Each rotor blade of this helicopter is twisted by a rod between the turning swashplate ring and the blade's horn. Design the rod's body.

- Ball centres are 229.5 mm apart at the nominal setting.
- Both ends take a bought male rod end. Its thread ends 48 from the ball's centre, and it can be had as M10 x 1.5 or M10 x 1. Each needs a jam nut 5 high.
- The horn's arm is 96 long. Mechanics must trim a blade's angle in place, by about 0.3° a turn, with both ends still bolted.

The actuators can put 5 kN into a rod, push or pull, changing at every turn. It circles the mast at a radius of 150 at 700 rpm, in rain. Six an aircraft, 72 a year.

With both ends bolted, only the body can turn. If its two right-hand threads differ, each turn changes the length by the difference in pitch. M10 x 1.5 at one end and M10 x 1 at the other give 0.5 mm, which is 0.3° on a 96 mm arm. A cross hole of 5 at mid-length takes a tommy bar.

The body is a 16 mm bar, 169.5 long, turned from 7075-T6 and anodised against rain. Its ends lie 30 from the ball centres, so 18 mm of each rod end sits in the thread, with room for the jam nut. The threads are 24 deep, which leaves travel for trimming.

At the threads and at the cross hole about 121 mm² remain: 41 MPa at 5 kN. The bar would buckle at 43 kN. It weighs under 0.1 kg, so circling the mast loads it sideways with less than 80 N.

The part in OpenSCAD (millimetres):

```openscad
// Pitch link. Its two threads differ by 0.5 in pitch: turned in place by a tommy bar, it tracks the blade by 0.3 deg a turn.

$fn = 96;

HUB_Z = 815;
SWASH_Z = 574;
UNIBALL_W = 50;
RING_TOP = UNIBALL_W / 2;
TURNING_LOW = -2;
TURNING_PIN_Z = (TURNING_LOW + RING_TOP) / 2;
LINK_LENGTH = HUB_Z - SWASH_Z - TURNING_PIN_Z;
LINK_D = 16;
LINK_SHORT = 30;
FINE = 1;
PITCH = 1.5;  // M10 coarse
CORE = 8.5;
EDGE = 0.5;  // lead-in chamfer

LINK_BAR = LINK_LENGTH - 2 * LINK_SHORT;
THREAD_D = 10;
THREAD_DEPTH = 24;
TOMMY_D = 5;

eps = 0.01;

// A blind hole, up from the origin: tapped to depth, and drilled three pitches further.
module blind_bore(d, depth, pitch, core) {
    drilled = depth + 3 * pitch;
    rotate_extrude()
        polygon([
            [0, -eps],
            [d / 2, -eps],
            [d / 2, depth],
            [core / 2, depth],
            [core / 2, drilled],
            [0, drilled + core / 2 / tan(59)]
        ]);
}

module bar(d, length) {
    rotate_extrude()
        polygon([
            [0, 0],
            [d / 2 - EDGE, 0],
            [d / 2, EDGE],
            [d / 2, length - EDGE],
            [d / 2 - EDGE, length],
            [0, length]
        ]);
}

difference() {
    bar(LINK_D, LINK_BAR);

    // threads: fine below, coarse above
    blind_bore(THREAD_D, THREAD_DEPTH, FINE, THREAD_D - FINE);
    translate([0, 0, LINK_BAR])
        rotate([180, 0, 0])
            blind_bore(THREAD_D, THREAD_DEPTH, PITCH, CORE);

    // tommy bar hole
    translate([0, 0, LINK_BAR / 2])
        rotate([90, 0, 0])
            cylinder(d = TOMMY_D, h = LINK_D + 2 * eps, center = true);
}
```
